- A status overlay on the roof of a vision sensor, framing its indicator light.
- The roof is a painted metal arch of 97 mm radius, 50 mm wide. Datum: the middle of the body's length.
- The arch runs from x = -34 to x = 33.2; both its ends are rounded off with 0.8 mm.
- The indicator, a clear rod 4.94 mm across, stands 0.9 mm out of the roof at x = -12.3, midway across the width. It must stay visible from the side.
- Hosed down, wiped and handled by rental crews.
- Needed: 200 a year.

An overlay on a curved roof fails first at its ends, where it wants to spring flat and where wiping catches it. A thin film keeps that force low: at 0.25 mm the bend to 97 mm strains it by only 0.13 % (0.125 / 97). Self-adhesive polyester takes water and wiping, and needs no forming. It is cut flat on a laser and laid on the arch.

The strip runs from x = -32.2 to 32.5, about 66 mm along the curve. Both ends therefore stick to the true arch and not to its rounded edges. The width is 19.3 mm.

The hole is 5.4 mm, some 0.2 mm clear of the rod all round, so the film can be placed by hand over it. The rod still stands about 0.65 mm above the film.

CAD program (build123d, mm):

```python
"""Top strip. The status overlay; its origin is the centre of the arch."""

import math
from build123d import *

PLAY = 0.2  # a side, round loose pieces
SENSOR_L = 68
EAVES = 46.5
CROWN = 52.5
BACK_TOP_X = 33.2
STRIP_X, STRIP_W, STRIP_T = (-32.2, 32.5), 19.3, 0.25
PIPE_X = -12.3
PIPE_D = 5
ARCH_X = (BACK_TOP_X - SENSOR_L / 2) / 2
ARCH_R = ((BACK_TOP_X - ARCH_X) ** 2 + (CROWN - EAVES) ** 2) / (2 * (CROWN - EAVES))


def strip_angle(x):
    """How far the arch has turned from its crown at x."""
    return math.degrees(math.asin((x - ARCH_X) / ARCH_R))


start, end = (strip_angle(x) for x in STRIP_X)
with BuildPart() as strip:
    with BuildSketch(Plane.YZ.rotated((0, start, 0))):
        with Locations((0, ARCH_R)):
            Rectangle(STRIP_W, STRIP_T, align=(Align.CENTER, Align.MIN))
    revolve(axis=Axis.Y, revolution_arc=end - start)
    with BuildSketch(Plane.XY.rotated((0, strip_angle(PIPE_X), 0))):
        Circle(PIPE_D / 2 + PLAY)
    extrude(amount=2 * ARCH_R, mode=Mode.SUBTRACT)

result = strip.part
```
